Please design the insulation between the winding and the steel of one stator slot in a 200 V motor. There are 18 slots, so we need 216,000 a year.

The steel pack is 40 mm long. Measured from the motor's axis, a slot starts at a radius of 19 mm, 3.25 mm wide. Its sides open by 10° each and run into a round floor of 2.85 mm radius, centred at 26.2 mm. The mouth toward the bore is 1.8 mm wide.

Coils of 0.5 mm enamelled wire are drawn in through the mouth, and their sides stay straight for 2.5 mm beyond each end of the pack. A film wedge then closes the mouth from inside; its legs reach out to a radius of 22 mm. Everything is varnished and may run at 120 °C. Keep at least 1.5 mm of surface between wire and steel everywhere.

Film takes the least room from the copper, so this is a strip of polyester, 0.25 mm thick, cut on a steel-rule die and rolled hot over a form. PET stands about 130 °C, which covers the 120 °C asked.

The bend follows the slot's floor with 0.02 mm of play. The two legs, 6.8 mm long, run along the teeth right up to the tooth tips. The wedge's legs end at 22 mm, so the surface from wire to steel at the mouth is about 3 mm.

The liner is 44 mm long and stands 2 mm out of the pack at each end. That gives the surface needed there, and it ends inside the 2.5 mm over which the coil stays straight, before the wires spread and could tear it. Flat, the strip is about 23 mm wide.

The model, in build123d:

```python
"""Slot liner. A strip of film, rolled to the slot's floor; z = 0 is its middle."""

from math import cos, radians, sin
from build123d import *

sheet_t = 0.5
sheets = 80
stack = sheets * sheet_t
slots = 18
tooth_w = 3.4
slot_start = 19
slot_centre = 26.2
slot_half = 180 / slots
slot_r = slot_centre * sin(radians(slot_half)) - tooth_w / 2
liner_t, liner_over, liner_play = 0.25, 2, 0.02
slot_sin, slot_cos = sin(radians(slot_half)), cos(radians(slot_half))
liner_r = slot_r - liner_play - liner_t
liner_leg = (slot_centre - (liner_r + liner_t) * slot_sin - slot_start - liner_play) / slot_cos     # up to the tooth tips
liner_length = stack + 2 * liner_over


def flank(centre, r, along=0):
    """The point at which a circle in the slot runs parallel to the tooth, or one further out along that line."""
    return centre - r * slot_sin + along * slot_cos, r * slot_cos + along * slot_sin


def mirrored(point):
    return point[0], -point[1]


centre = slot_centre
r = liner_r
thickness = liner_t
leg = liner_leg
side = 1

with BuildPart() as film:
    with BuildSketch():
        with BuildLine():
            Polyline(flank(centre, r), flank(centre, r, -side * leg), flank(centre, r + thickness, -side * leg), flank(centre, r + thickness))
            mirror(about=Plane.XZ)
            for radius in (r, r + thickness):
                ThreePointArc(flank(centre, radius), (centre + side * radius, 0), mirrored(flank(centre, radius)))
        make_face()
    extrude(amount=liner_length / 2, both=True)

result = film.part
```
